Five equal links in a row hang a light pendant about 46 mm below the collar of a toy dinosaur. The first goes through an eye on the collar, a closed ring of 1.8 mm wire with a 3.6 mm hole, and the last takes the pendant's hook, whose 1.3 mm mouth must snap over the link and stay on. The chain is put together by hand without glue or tools, swings freely, gets tugged by children, and takes 500,000 links a year.

The collar's eye is closed, so each link has to open. I mould it in acetal, which springs back after being bent.

- **Wire:** 1.6 mm round. It passes the 3.6 mm eye with room to swing, and it is 0.3 mm thicker than the hook's mouth, so the pendant snaps on.
- **Length:** the link is 12.5 mm long outside and 9.3 mm inside. Five in a taut row make 46.5 mm.
- **Width:** 7.2 mm outside leaves 4 mm inside, enough for the next link to turn. At the split the hooks stand out 2.7 mm further, which makes 9.9 mm, and leave 3.9 mm inside.
- **Split:** in one long side, with ends that hook into each other. A plain 0.8 mm gap does not stand a child's tug: the pull comes at the round ends, but the unsplit side carries all of it, 2.8 mm off its middle, and bends. About 4 N opens such a gap to the 1.6 mm of a wire, and about 9 N (65 MPa in the acetal) bends the link for good. So the split side is widened outward and its ends are flat hooks, 1.8 mm thick, each with a 1 mm tooth on a 1.5 mm neck and 0.4 mm of clearance.
- **Pull:** about 2 N takes up the clearance, and from there both sides carry. At about 21 N the hooks take 6.3 N, 4.1 mm off the link's middle; that is 26 N mm on the 0.40 mm³ section modulus of the wire, or 65 MPa in the round ends. A harder tug stretches the link for good, but the teeth slant, so that it draws them together. The hooks' necks reach 63 MPa at 25 N, which is half of a 50 N pull.
- **Opening:** the ends are slipped past each other sideways, by 3.4 mm to let another link in and by 3.6 mm for the collar's eye. That takes about 2.5 N and 42 MPa, so the link springs back. The inner hook, 2.5 x 1.8 mm, passes the 3.6 mm eye. Wringing the chain can do the same: about 14 N mm of twist on a link slips its hooks apart, and it then has to be hooked in again.

The link lies flat and is alike above and below its middle plane, so a simple two-part mould with many cavities makes it. The hooks' straight walls are only 0.9 mm high in each half, which acetal leaves without draft.

CAD program (CadQuery, mm):

```python
"""Chain link. A split link, whose ends hook into each other and are slipped sideways to open it."""

import cadquery as cq

LINK_WIRE = 1.6
LINK_WIDTH = 7.2
LINK_LENGTH = 12.5
# The flat hooks at the split, 0.4 apart: a 1 mm tooth on a 1.5 mm neck each. The teeth slant, so that a pull draws them together
HOOK_THICK = 1.8
OUTER_HOOK = [(1.9, 3.1), (1.9, 0.9), (4.8, 0.9), (4.8, -1.18), (3.8, -0.98), (3.8, -2.18), (6.3, -2.18), (6.3, 1.6), (4.4, 3.1)]
INNER_HOOK = [(1.9, -3.1), (1.9, 0.5), (4.4, 0.5), (4.4, -0.7), (3.4, -0.5), (3.4, -2.4), (3.7, -2.6), (3.7, -3.1)]

r = (LINK_WIDTH - LINK_WIRE) / 2
y = (LINK_LENGTH - LINK_WIDTH) / 2
path = (
    cq.Workplane("XY")
    .moveTo(r, y)
    .threePointArc((0, y + r), (-r, y))
    .lineTo(-r, -y)
    .threePointArc((0, -y - r), (r, -y))
    .wire()
)
link = (
    cq.Workplane(cq.Plane(origin=(r, y, 0), xDir=(0.8, 0, 0.6), normal=(0, 1, 0)))
    .circle(LINK_WIRE / 2)
    .sweep(path)
)
for hook in (OUTER_HOOK, INNER_HOOK):  # each takes in one end of the wire
    link = link.union(cq.Workplane("XY").polyline(hook).close().extrude(HOOK_THICK / 2, both=True))

result = link
```
